A hand-turned hinge on a small toy is held at both ends of its 90 degree travel by a sprung plunger pushing up on a PP cam. Heights are below the hinge axis. The plunger slides in a pocket 3.6 mm wide and 7.4 mm long, with 0.9 mm bevels on both rear corners; its mouth is at 4.3 mm and its floor at 13.1 mm. In one position the cam shows a flat underside 6.2 mm long at 3.1 mm, and must be pushed up at its front corner only. In the other its underside rises forward by 11 degrees from the rear corner. Midway, a corner comes down to 4.1 mm. The corners have a 0.5 mm radius. A spring 3 mm in diameter, of 0.45 mm wire, stands on the pocket's floor and is about 8.4 mm long at 9 N. Production needs 200,000 plungers a year.

Acetal slides well on PP without grease, and at this number it is moulded. The plunger is a 2 mm head on two legs, with the spring standing between them, so it is guided over about 7 mm without needing a deeper pocket.

A flat top would lie against the cam's flat underside, and the push could then fall anywhere along it. The top therefore falls 6 degrees to the rear. Play in the pocket lets the plunger rock by only 2 to 3 degrees, so the front corner still bears alone. In the other position the rear corner does. Two bevels match the pocket's and prevent it from going in backwards.

The body is 3.4 × 7.2 mm, with 0.2 mm of play. The legs are 1.9 mm thick at the root, where the off-centre push bends them, and taper toward their tips to release from the core. With the plunger 8.5 mm long at its middle, they still clear the pocket's floor by about 0.5 mm when the cam's corner passes. A short pin centres the spring.

CAD program (CadQuery, mm):

```python
"""Detent plunger. A flat head on two legs, with the spring between them.

z = 0 is the middle of the sloping top, which lies 2.7 to 4.1 mm below the hinge axis as the cam turns; z points up and +y to the rear.
"""

import math
import cadquery as cq

PLUNGER = (3.4, 7.2, 8.5)
PLUNGER_HEAD = 2
PLUNGER_LEG, LEG_TAPER = 1.9, 6                    # thickness at the root, where a leg carries the cam's moment, and degrees
PLUNGER_SLOPE, PLUNGER_KEY = 6, 0.8                # its face falls to the rear, so only one corner bears; two bevels key it
SPRING_WIRE = 0.45
SPRING_D = 3


def lean(degrees):
    return math.tan(math.radians(degrees))


def plunger_plan(grow):
    """The plunger's outline, with its two bevels at the rear."""
    x, y, key = PLUNGER[0] / 2 + grow, PLUNGER[1] / 2 + grow, PLUNGER_KEY + 0.6 * grow
    return [(-x, -y), (x, -y), (x, y - key), (x - key, y), (key - x, y), (-x, y - key)]


height, slope = PLUNGER[2], lean(PLUNGER_SLOPE)

body = (
    cq.Workplane("XY", origin=(0, 0, -height))
    .polyline(plunger_plan(-0.08)).close()
    .workplane(offset=height - PLUNGER_HEAD / 2)
    .polyline(plunger_plan(0)).close()
    .workplane(offset=PLUNGER_HEAD / 2 + 1)
    .polyline(plunger_plan(0)).close()
    .loft(ruled=True)
)

above_slope = (
    cq.Workplane("YZ")
    .polyline([(-10, 10 * slope), (10, -10 * slope), (10, 5), (-10, 5)]).close()
    .extrude(10, both=True)
)

# the gap between the legs widens downwards
gap_top = PLUNGER[1] / 2 - PLUNGER_LEG
gap_end = -height - 1
gap_bottom = gap_top + (-PLUNGER_HEAD - gap_end) * lean(LEG_TAPER)
gap = (
    cq.Workplane("YZ")
    .polyline([(-gap_top, -PLUNGER_HEAD), (gap_top, -PLUNGER_HEAD), (gap_bottom, gap_end), (-gap_bottom, gap_end)]).close()
    .extrude(5, both=True)
)

# a round boss under the head, which widens toward its root, centres the spring
tip, root = -PLUNGER_HEAD - 1.2, -PLUNGER_HEAD + 0.1
tip_r = (SPRING_D - 2 * SPRING_WIRE - 0.5) / 2
root_r = tip_r + (root - tip) * lean(8)
post = (
    cq.Workplane("XZ")
    .polyline([(0, tip), (tip_r, tip), (root_r, root), (0, root)]).close()
    .revolve(360, (0, 0), (0, 1))
)

result = body.cut(above_slope).cut(gap).union(post)
```
